Requirements for the side member of a lifting platform that carries a 1200 kg pallet:

- The platform's middle is a 5 mm plate with 20 mm high cross ribs below, all ending 272 from the centre line. This member continues it outward, level with the plate's top.
- The pallet is 1165 square. One of its bottom boards runs lengthwise, 280 to 380 from the centre line, and brings up to 6 kN.
- End stops for the pallet are welded to the member's two ends; they should stand 1180 apart.
- Below hang a guard sheet, by four M4 screws 288 from the centre line at 180 and 540 either side of mid-length, and a trip edge, by three at 319.5, at 0 and 450 either side. They can be reached only from below.
- Each platform has two; 240 a year.

The pallet's board needs a broad seat that doesn't twist away from the plate's edge, which suggests a flat closed section. Rectangular tube of 100 x 25 with a 3 mm wall, in S235, gives it.

The 25 mm height equals the plate and its ribs together. So the tube's top lies flush under the pallet, and its side can be welded to plate and ribs alike. The width reaches from 272 to 372 and takes most of the board.

It is sawn to 1180, so its ends set the distance between the pallet's stops: 7.5 mm is left at each end of the pallet.

Seven holes of 6.1 are drilled in a jig through the lower wall only. They take M4 rivet nuts, since nothing can be held inside the tube, and the top stays whole under the pallet.

CAD program (build123d, mm):

```python
"""Pallet rail."""

from build123d import *

UP = (0, 0, 1)
DOWN = (0, 0, -1)
RIGHT = (1, 0, 0)
REAR = (0, 1, 0)
FRONT = (0, -1, 0)
CUT = Mode.SUBTRACT


def at(point, way=UP):
    """A place whose z points along way: out of a hole, or toward a screw's head."""
    return Location(Plane(point, x_dir=REAR if way[0] else RIGHT, z_dir=way))


RIVET_NUT = {4: (6.1, 9), 6: (9.1, 13)}  # hole, length as set
LIGHT_T = 1.5
WELL_X = 352
PLATFORM_X = 272
PALLET_RAIL, PALLET_RAIL_Y, RAIL_WALL, PALLET_RAIL_R = (100, 25), 590, 3, 4
SIDE_SKIRT_SCREWS = [at((288, y, -PALLET_RAIL[1] - LIGHT_T), DOWN) for y in (-540, -180, 180, 540)]
TRIP_X = (312, 327, WELL_X)
TRIP_FLANGE_T = 2
TRIP_SCREWS = [at((sum(TRIP_X[:2]) / 2, y, -PALLET_RAIL[1] - TRIP_FLANGE_T), DOWN) for y in (-450, 0, 450)]


def drill(d, depth, places):
    """Holes that run in from each place."""
    with Locations(*places):
        Cylinder(d / 2, depth, align=(Align.CENTER, Align.CENTER, Align.MAX), mode=CUT)


def box_tube(w, h, wall, r, length):
    """A length of rectangular tube, centred on z."""
    with BuildPart() as tube:
        with BuildSketch():
            RectangleRounded(w, h, r)
            RectangleRounded(w - 2 * wall, h - 2 * wall, r - wall, mode=CUT)
        extrude(amount=length / 2, both=True)
    return tube.part


with BuildPart() as rail:
    with Locations(at((PLATFORM_X + PALLET_RAIL[0] / 2, 0, -PALLET_RAIL[1] / 2), FRONT)):
        add(box_tube(*PALLET_RAIL, RAIL_WALL, PALLET_RAIL_R, 2 * PALLET_RAIL_Y))
    drill(RIVET_NUT[4][0], 10, SIDE_SKIRT_SCREWS + TRIP_SCREWS)

result = rail.part
```
